- Closes the back of a servo motor over its encoder and 230 V plug. IP65, air inside at 85 °C.
- z = 0 at the rim, z rearwards; shaft axis x = y = 0; x to the cable outlet. Room to z = 36.
- Bracket: 80 mm outline with scooped corners; its deck lies 1.2 mm below the rim, with a sponge gasket between. Four pads round the M3 threads stand up to z = 0 and stop the cover.
- Fixing: M3 threads at (22, 36) and every 90°, in hollow dowels 5.4 mm across that stand to z = 1.5.
- M4 screw heads, 7 mm across, stand to z = 2.8 at (−22, 36) and every 90°, outside the seal.
- Encoder board 46.5 mm across, its parts up to z = 18.6.
- Lead grommet at +x: 23 mm wide and 10.4 high inside, 21 × 9.6 in the mouth; the bracket's tongue under it is 27 wide, to x = 50.
- A 25 × 16 mm label on the +y side.
- Quantity: 20,000 a year.

Live parts behind it and 85 °C ask for a stiff, flame-retardant plastic: PBT-GF30 V0, moulded with a nominal 2 mm wall and 1° of draft.

The cover is 24 mm high, which leaves 3.4 mm between the board's tallest part and the roof. The bracket's screw heads sit in pockets of R4.8, open to the outside, with 1.6 mm walls that keep them out of the sealed room. Behind each pocket the lobe is cored out, because a solid lobe would sink and warp.

The four M3 screws run through bosses over the full height. At the rim each has a counterbore of 5.6 to 5.8 mm, which finds its dowel and so centres the cover. Seats 1.4 mm deep take the heads at the back.

A hood at +x forms the grommet's tunnel. Its mouth is narrower than the tunnel, so the grommet cannot be pulled out. Inside corners are rounded by 1 to 1.6 mm.

The model, in CadQuery:

```python
"""Rear cover, built with z = 0 at its rim.

Sizes that end in _Z are measured from the motor's mounting face, 88.2 mm in front of the rim.
"""

import math
import cadquery as cq

FRAME = 80
LOBE_R = 4
LOBE_X = 22  # a screw stands in the middle of each of the eight lobes
LOBE_Y = FRAME / 2 - LOBE_R
SCOOP_R = 7.5  # the corners are scooped out for the mounting bolts
BODY_L = 112.2
CORE_DRAFT = 3
MOULD_DRAFT = 1
M3 = 3
M4 = 4
CLEAR = {M3: 3.4, M4: 4.5}
HOUSING_Z, HOUSING_L = 10, 73
BRACKET_Z, BRACKET_T = HOUSING_Z + HOUSING_L, 4
DECK_Z = BRACKET_Z + BRACKET_T
DOWEL_D, DOWEL_H = 5.4, 2.7  # hollow dowels that locate the cover
TONGUE_W, OUTLET_X = 27, 50
TUNNEL_W, TUNNEL_H, TUNNEL_DRAFT, MOUTH_W, MOUTH_H, MOUTH_R = 23, 10.4, 3, 21, 9.6, 3
GASKET_GAP = 1.2
COVER_Z = DECK_Z + GASKET_GAP
COVER_L = BODY_L - COVER_Z
COVER_INSET, WALL, COVER_EDGE_R = 0.1, 2, 2.5
COVER_INSIDE_R, COVER_CORNER_R = WALL / 2, 1.6  # inside corners: under the roofs, and upright ones at the rim, which the draft narrows to half the wall
POCKET_R, POCKET_Z, POCKET_WALL = 4.8, 94, 1.6
SEAT_R, SEAT_DEPTH, SCREW_BOSS_R = 3.2, 1.4, 4.8  # the heads stand a little proud of the back
BODY_SCREWS = [(-LOBE_X, LOBE_Y), (-LOBE_Y, -LOBE_X), (LOBE_X, -LOBE_Y), (LOBE_Y, LOBE_X)]
COVER_SCREWS = [(-x, y) for x, y in BODY_SCREWS]


def tan(degrees):
    return math.tan(math.radians(degrees))


def body_outline(inset=0):
    """The square with scooped corners and eight lobes."""
    across, flat = FRAME - 2 * inset, 2 * (LOBE_X + LOBE_R - inset)
    reach = flat / 2 + 0.1
    return (
        cq.Sketch()
        .rect(across, flat)
        .rect(flat, across)
        .clean()
        .vertices(">X or <X or >Y or <Y")
        .fillet(LOBE_R - inset)
        .reset()
        .vertices(cq.selectors.BoxSelector((-reach, -reach, -1), (reach, reach, 1)))
        .fillet(SCOOP_R + inset)
        .reset()
    )


def lobe_corners(screws, radius):
    """A corner of that radius round each screw, open to both outsides of its lobe."""
    reach = 2 * LOBE_R
    return (
        cq.Sketch()
        .push([(x + math.copysign(reach, x), y + math.copysign(reach, y)) for x, y in screws])
        .rect(2 * (reach + radius), 2 * (reach + radius))
        .reset()
        .vertices()
        .fillet(radius)
        .reset()
    )


def trapezoid(width, height, draft, radius):
    """A section across the outlet, with rounded upper corners."""
    return (
        cq.Sketch()
        .push([(0, height / 2)])
        .trapezoid(width, height, 90 - draft)
        .reset()
        .vertices(">Y")
        .fillet(radius)
        .reset()
    )


def sharp_corners(face):
    """The points where the outline of the face turns abruptly."""
    corners = []
    for vertex in face.Vertices():
        point = vertex.Center()
        tangents = [
            edge.tangentAt(end)
            for edge in face.Edges()
            for end in (0, 1)
            if (edge.positionAt(end) - point).Length < 1e-4
        ]
        if tangents[0].cross(tangents[1]).Length > tan(1):
            corners.append(point)
    return corners


def cover_hollow(plan, height, angle):
    """What a core leaves free in the cover: the plan drawn up with draft, its corners and the edges of its roof rounded."""
    rounded = []
    for face in plan:
        for corner in sharp_corners(face):
            nearest = min(face.Vertices(), key=lambda v: (v.Center() - corner).Length)
            face = face.fillet2D(COVER_CORNER_R, [nearest])
        rounded.append(face)
    return (
        cq.Workplane("XY")
        .newObject(rounded)
        .extrude(height, taper=angle)
        .faces(">Z")
        .edges()
        .fillet(COVER_INSIDE_R)
    )


def cover_room():
    """The room inside the cover: an even wall behind the outline, the screw pockets and the screw bosses, and the tunnel for the grommet."""
    pockets = lobe_corners(BODY_SCREWS, POCKET_R + POCKET_WALL)
    bosses = lobe_corners(COVER_SCREWS, SCREW_BOSS_R)
    plan = body_outline(COVER_INSET + WALL).face(pockets, mode="s").face(bosses, mode="s")
    tunnel = (
        cq.Sketch()
        .push([(FRAME / 2, 0)])
        .rect(2 * (OUTLET_X - COVER_INSET - WALL - FRAME / 2), TUNNEL_W)
        .reset()
    )
    room = cover_hollow(plan, COVER_L - WALL, MOULD_DRAFT)
    return room.union(cover_hollow(tunnel, TUNNEL_H, TUNNEL_DRAFT))


def cover_skin():
    skin = (
        cq.Workplane("XY")
        .placeSketch(body_outline(COVER_INSET))
        .extrude(COVER_L, taper=MOULD_DRAFT)
        .faces(">Z")
        .edges()
        .fillet(COVER_EDGE_R)
    )
    # hood of the cable outlet
    outline = (
        cq.Sketch()
        .push([(FRAME / 2, 0)])
        .rect(2 * (OUTLET_X - COVER_INSET - FRAME / 2), TONGUE_W - 2 * COVER_INSET)
        .reset()
        .vertices()
        .fillet(WALL)
        .reset()
    )
    hood = (
        cq.Workplane("XY")
        .placeSketch(outline)
        .extrude(TUNNEL_H + WALL, taper=TUNNEL_DRAFT)
        .faces(">Z")
        .edges()
        .fillet(WALL / 2)
    )
    return skin.union(hood)


def cover_windows():
    """The mouth of the cable outlet, and the pockets over the heads of the body screws."""
    mouth = (
        cq.Workplane("YZ", origin=(FRAME / 2, 0, 0))
        .placeSketch(trapezoid(MOUTH_W, MOUTH_H, 2 * TUNNEL_DRAFT, MOUTH_R))
        .extrude(FRAME / 2)
    )
    pockets = (
        cq.Workplane("XY")
        .placeSketch(lobe_corners(BODY_SCREWS, POCKET_R))
        .extrude(POCKET_Z - COVER_Z, taper=CORE_DRAFT)
    )
    return mouth.union(pockets)


seat_z, counterbore = COVER_L - SEAT_DEPTH, DOWEL_H - GASKET_GAP
lobe_cores = lobe_corners(BODY_SCREWS, POCKET_R - 0.4).face(body_outline(COVER_INSET + POCKET_WALL), mode="i")

# seats, holes and counterbores for the cover screws
seats = (
    cq.Workplane("XY", origin=(0, 0, COVER_L))
    .placeSketch(lobe_corners(COVER_SCREWS, SEAT_R))
    .extrude(-SEAT_DEPTH, taper=CORE_DRAFT)
)
hole = cq.Solid.makeCone(CLEAR[M3] / 2 + seat_z * tan(MOULD_DRAFT / 2), CLEAR[M3] / 2, seat_z)
dowel_hole = cq.Solid.makeCone(DOWEL_D / 2 + 0.2, DOWEL_D / 2 + 0.1, counterbore)
screws = cq.Workplane("XY").pushPoints(COVER_SCREWS)

cover = (
    cover_skin()
    .cut(seats)
    .cut(screws.eachpoint(lambda loc: hole.moved(loc)))
    .cut(screws.eachpoint(lambda loc: dowel_hole.moved(loc)))
    .cut(cover_room())
    .cut(cover_windows())
    # the lobes behind the pockets are cored out to keep the wall even
    .cut(cover_hollow(lobe_cores, COVER_L - WALL, MOULD_DRAFT))
)

result = cover
```
